- Seals the hinged cover of a robot vacuum's dust box, so that the fan draws its air through the floor inlet.
- Datum: centre of the box's rim; y forward.
- Box rim: 200.6 x 68 outside, corners of 10 mm radius, wall 1.6 thick.
- Cover: flat underside 201.6 x 69, which stands 1 mm above the rim when latched. The gasket stays on the cover.
- The cover's lip runs round inside the rim, its outer face 2.6 mm in from the rim's outside.
- Two ribs of the cover, 1.2 wide at x ±16, reach forward to y 32.2.
- Closed by one light thumb latch.
- Pressure inside: 1.8 kPa below the room's.
- Fine dust, opened after each clean.
- One in each robot, 60,000 a year.

A light latch can't squeeze a hard seal, so this is soft foam, 1.5 mm thick. The closed gap of 1 mm squeezes it by a third. That also takes up small errors in two long plastic edges.

The band is 3 mm wide. It starts at the cover's edge, 0.5 mm outside the rim, and ends 2.5 mm inside it. The 1.6 mm wall therefore lands within the foam even if the cover sits a little to one side. The cover's lip stands 0.1 mm further in and guides the band while it is stuck on.

At x ±16 two notches, 2.4 mm wide, clear the cover's ribs. They cut 0.9 mm into the band and end at the wall's inner face, so the sealing width over the wall stays whole.

The piece is flat with one thickness, so a steel-rule die cuts it from adhesive-backed sheet in one stroke.

The part in FreeCAD (millimetres):

```python
"""Cover gasket. The origin lies 33 mm forward of the centre of the box's rim, which is at y = -33 here."""

import FreeCAD as App
import Part
from FreeCAD import Vector

THIN = 1.6
BOX_HALF = 100.3
BOX_Y = (-67, 1)
GASKET_T = 1.5
GASKET_BAND = 3
BOX_MID = sum(BOX_Y) / 2
STAY_X = 16
STAY_T = 1.2


def rect(x0, x1, y0, y1, radius):
    """A plate of the gasket's thickness with rounded corners."""
    plate = Part.makeBox(x1 - x0, y1 - y0, GASKET_T, Vector(x0, y0, 0))
    corners = [e for e in plate.Edges if e.BoundBox.ZLength > GASKET_T / 2]
    return plate.makeFillet(radius, corners)


def twin(shape):
    """The right side with its mirror image."""
    return shape.fuse(shape.mirror(Vector(0, 0, 0), Vector(1, 0, 0)))


def box_outline(inset=0):
    return rect(inset - BOX_HALF, BOX_HALF - inset, BOX_Y[0] + inset, BOX_Y[1] - inset, 10 - inset)


notches = twin(rect(STAY_X - STAY_T, STAY_X + STAY_T, BOX_MID, BOX_Y[1] - THIN, 0.5))  # for the cover's stays
gasket = box_outline(-0.5).cut(box_outline(GASKET_BAND - 0.5)).cut(notches)

result = gasket.removeSplitter()
Part.show(result)
```
